- Job: insulate one flank of a stator tooth from its coil, at up to 170 V.
- Datum: motor axis, x outward along the tooth's centreline, y across.
- Tooth flank at y = 2.2, 25 mm long; the yoke's face is at x = 24, and the shoe ends at x = 15.4.
- The coil fills x = 15.85 to 23.75.
- The middle of the slot runs at 15° to the tooth: y = 4.2 at x = 15.6, and 6.4 at x = 24. The next tooth's liner lies beyond it.
- A moulded cap on each end of the tooth leaves a space 0.9 mm deep for the liner's end.
- Resin is cast round it later.
- Two a tooth, twelve teeth a motor, 60,000 motors: 1,440,000 a year.

Every tenth of a millimetre here is taken from the copper, so I use film and not a moulding: 0.25 mm polyester, cut on a steel-rule die and folded twice over a hot form.

The result is a channel. Its web lies on the flank, one leg covers the shoe side and the other the yoke. The legs reach y = 3.9 and 6.1, each about 0.3 mm short of the slot's middle, so two neighbouring liners do not collide. The folds have a 0.25 mm inside radius.

It is 26.6 mm long, which is 0.8 mm more than the stack at each end. Those ends slip under the caps with 0.1 mm to spare and cover the joint where the wire would otherwise see the steel's edge.

The part in CadQuery (millimetres):

```python
"""Slot liner. A channel of film between coil and tooth."""

import cadquery as cq

SHEET = 0.5
SHEETS = 50
STACK = SHEET * SHEETS
YOKE_AT = 24
TOOTH_W = 4.4
FILM = 0.25
LINER_LEGS = (3.9, 6.1)
LINER_LAP = 0.8
LINER_L = STACK + 2 * LINER_LAP
COIL_FROM, COIL_TO = 15.85, YOKE_AT - FILM

flank, (inner, outer) = TOOTH_W / 2, LINER_LEGS
liner = (
    cq.Workplane("XY")
    .moveTo(COIL_FROM - FILM, inner)
    .lineTo(COIL_FROM - FILM, flank + 2 * FILM)
    .tangentArcPoint((COIL_FROM + FILM, flank), relative=False)
    .lineTo(COIL_TO - FILM, flank)
    .tangentArcPoint((YOKE_AT, flank + 2 * FILM), relative=False)
    .lineTo(YOKE_AT, outer)
    .lineTo(COIL_TO, outer)
    .lineTo(COIL_TO, flank + 2 * FILM)
    .tangentArcPoint((COIL_TO - FILM, flank + FILM), relative=False)
    .lineTo(COIL_FROM + FILM, flank + FILM)
    .tangentArcPoint((COIL_FROM, flank + 2 * FILM), relative=False)
    .lineTo(COIL_FROM, inner)
    .close()
    .extrude(LINER_L / 2, both=True)
)

result = liner
```
